Gear on the shaft of a scrubbing roller; with idlers between, it makes two rollers turn opposite ways. Datum: outer face of the shaft bearing's inner ring; distances outboard, mm.

- Shaft: 8 dia, two flats 6.4 apart, starting at 1.
- Bearing ring: 12.5 outside; the gear locates against it. A retaining clip sits at 13.05.
- Fixed plate from 0 to 3, with an 18 mm hole round the shaft.
- Mating idler: module 1, 27 teeth, 20°, centre distance 27, face from 5 to 13.
- Torque: 0.3 N m at work, 1.4 in a jam; up to 750 rpm.
- Closed, greased case. Grease should stay out of the plate's hole. Quiet running wanted.
- Two per robot: 3,000 yearly.

Centre distance and module fix 27 teeth. In a jam, 1.4 N m at 13.5 mm radius puts 104 N on a tooth. At worst it acts at the tip, where 98 N of it bends the tooth, 2.13 mm above the root, which with sharp corners would be 1.65 mm thick. With a face of 8 mm such a root would see about 6 × 98 × 2.13 / (8 × 1.65²) = 57 MPa. Acetal yields at about 65 MPa, and sharp corners raise the stress further, so a tooth could crack in a jam. The roots therefore have a radius of 0.4 mm. The weakest section is then 1.72 mm thick and 1.86 mm below the load, and sees 6 × 98 × 1.86 / (8 × 1.72²) = 46 MPa, which acetal stands for short jams. The radius ends 12.63 mm from the axis, and the idler's teeth touch no deeper than 12.88 mm, so it doesn't disturb the mesh. The idlers' teeth carry the same load, and their designer is asked for the same radius. Acetal also runs quietly with a little grease, and injection moulding makes teeth, bore and hub in one shot.

Each tooth is 0.15 mm thinner than nominal, which gives a pair 0.3 mm of backlash for swelling and spacing errors. Both faces are cored to a 2.6 mm web, so that thick plastic doesn't shrink unevenly and pull the teeth out of round.

A hub 12.2 mm across reaches 5 mm inward to the bearing's inner ring and touches nothing else. The bore has two flats; its first 1.2 mm is round, because the shaft's flats begin only at 1 mm. A thin rim on the inner face runs 0.5 mm off the plate, round its hole, and keeps grease out.

The model, in CadQuery:

```python
"""Roller gear. z points outboard from the teeth's inner face, so the datum, the bearing ring's face, is at z = -5."""

import math
import cadquery as cq

DRAFT = 1
DECK_HALF = 168
SHAFT_D = 8
SHAFT_FLAT = 3.2
GEAR_MODULE = 1
GEAR_TEETH = 27
GEAR_W = 8
GEAR_Y = 173
GEAR_ROOT_R = 0.4  # keeps the teeth from cracking at their roots in a jam
SHAFT_FLAT_FROM = 1


def tan(degrees):
    return math.tan(math.radians(degrees))


def polar(radius, degrees):
    return (radius * math.cos(math.radians(degrees)), radius * math.sin(math.radians(degrees)))


def turned(points):
    """A solid of revolution about the z axis through (radius, z) points."""
    return cq.Workplane("XZ").polyline(points).close().revolve(360, (0, 0, 0), (0, 1, 0))


def ring(outer_d, inner_d, start, end, draft):
    """A ring on the z axis whose walls narrow from start toward the end."""
    slope = abs(end - start) * tan(draft)
    return turned([
        (inner_d / 2, start),
        (outer_d / 2, start),
        (outer_d / 2 - slope, end),
        (inner_d / 2 + slope, end),
    ])


def toothed_disc(backlash=0.3):
    pitch = GEAR_MODULE * GEAR_TEETH / 2
    base, root, tip = pitch * math.cos(math.radians(20)), pitch - 1.25 * GEAR_MODULE, pitch + GEAR_MODULE

    def involute(r):
        angle = math.acos(min(1, base / r))
        return math.degrees(math.tan(angle) - angle)

    def half(r):
        return 90 / GEAR_TEETH - math.degrees(backlash / 4 / pitch) + involute(pitch) - involute(r)

    outline = cq.Workplane("XY").moveTo(*polar(root, -half(base)))
    for k in range(GEAR_TEETH):
        mid = 360 * k / GEAR_TEETH
        if k > 0:
            outline = outline.lineTo(*polar(root, mid - half(base)))
        outline = (
            outline.lineTo(*polar(base, mid - half(base)))
            .threePointArc(polar(pitch, mid - half(pitch)), polar(tip, mid - half(tip)))
            .lineTo(*polar(tip, mid + half(tip)))
            .threePointArc(polar(pitch, mid + half(pitch)), polar(base, mid + half(base)))
            .lineTo(*polar(root, mid + half(base)))
        )
    return (
        outline.close()
        .extrude(GEAR_W)
        .edges("|Z")
        .filter(lambda e: math.hypot(e.Center().x, e.Center().y) < root + 0.01)
        .fillet(GEAR_ROOT_R)
    )


gear = toothed_disc()
for start, end in ((-1, 2.7), (GEAR_W + 1, GEAR_W - 2.7)):  # cored to a web
    gear = gear.cut(ring(20.6, 12.6, start, end, 3))

# bears on the bearing's inner ring
datum = DECK_HALF - GEAR_Y
boss = turned([(0, 0), (12.2 / 2, 0), (12.2 / 2 + datum * tan(DRAFT), datum), (0, datum)])
gear = gear.union(boss)

gear = gear.union(ring(24, 20.5, 0, -1.5, 3))  # splash rim

flatted_bore = (
    cq.Workplane("XY", origin=(0, 0, -4))
    .circle((SHAFT_D + 0.05) / 2)
    .extrude(GEAR_W + 4)
    .intersect(cq.Workplane("XY").box(2 * (SHAFT_FLAT + 0.03), 2 * SHAFT_D, 4 * GEAR_W))
)
round_bore = (
    cq.Workplane("XY", origin=(0, 0, datum))
    .circle((SHAFT_D + 0.05) / 2)
    .extrude(SHAFT_FLAT_FROM + 0.2)
)

result = gear.cut(flatted_bore).cut(round_bore)
```
